The end cover of an oil-filled gear case comes off when the teeth are inspected. Its joint needs a seal.

- The case's opening is 90 mm wide and 220 mm high. All positions are from its centre.
- The cover is 126 x 258 mm with 9 mm corners. Both joint faces are machined iron.
- Twelve M8 screws pass through: ten at 55 mm to either side, at heights 0, ±60 and ±120 mm, and two on the centre line at ±120 mm.
- Plug heads stand 12.5 mm above the cover's joint face, in a recess 14 mm deep. At least 1 mm must stay free above them.
- VG 320 gear oil stands 41 mm above the opening's lower edge. The case is vented.
- The halls are washed down and reach 40 °C.
- 3,000 a year.

The recess decides the thickness. Of its 14 mm the plugs take 12.5 and 1 must stay free, so the clamped seal may take 0.5 mm. I use 0.5 mm aramid paper, which is squeezed to about 0.45. A 2 mm rubber sheet squeezed by a fifth would put the plug heads at 14.1 mm, past the mounting face.

Paper is enough here: the faces are machined, the case is vented and only 41 mm of oil stands against the joint. It also bears hot oil.

The outline follows the cover and the window follows the opening, so hardly any paper hangs into the oil room. The holes are 9 mm, which gives the M8 screws 0.5 mm all round. Beside them 5.5 mm of paper remains towards the oil and at least 3.5 mm towards the outside, wide enough to cut cleanly on a steel-rule die and to handle without tearing.

CAD program (build123d, mm):

```python
"""Cover gasket."""

from build123d import *

PAPER_SHEET = 0.5
OPENING_Y = 45
OPENING_Z = (42, 262)
COVER = (126, 258, 11)
COVER_CORNER = 9
COVER_SCREWS = [(u, 60 * k) for u in (-55, 0, 55) for k in range(-2, 3) if u or abs(k) == 2]

with BuildPart() as gasket:
    with BuildSketch():
        RectangleRounded(*COVER[:2], COVER_CORNER)
        RectangleRounded(2 * OPENING_Y, OPENING_Z[1] - OPENING_Z[0], 6, mode=Mode.SUBTRACT)
        with Locations(*COVER_SCREWS):
            Circle(4.5, mode=Mode.SUBTRACT)
    extrude(amount=PAPER_SHEET)

result = gasket.part
```
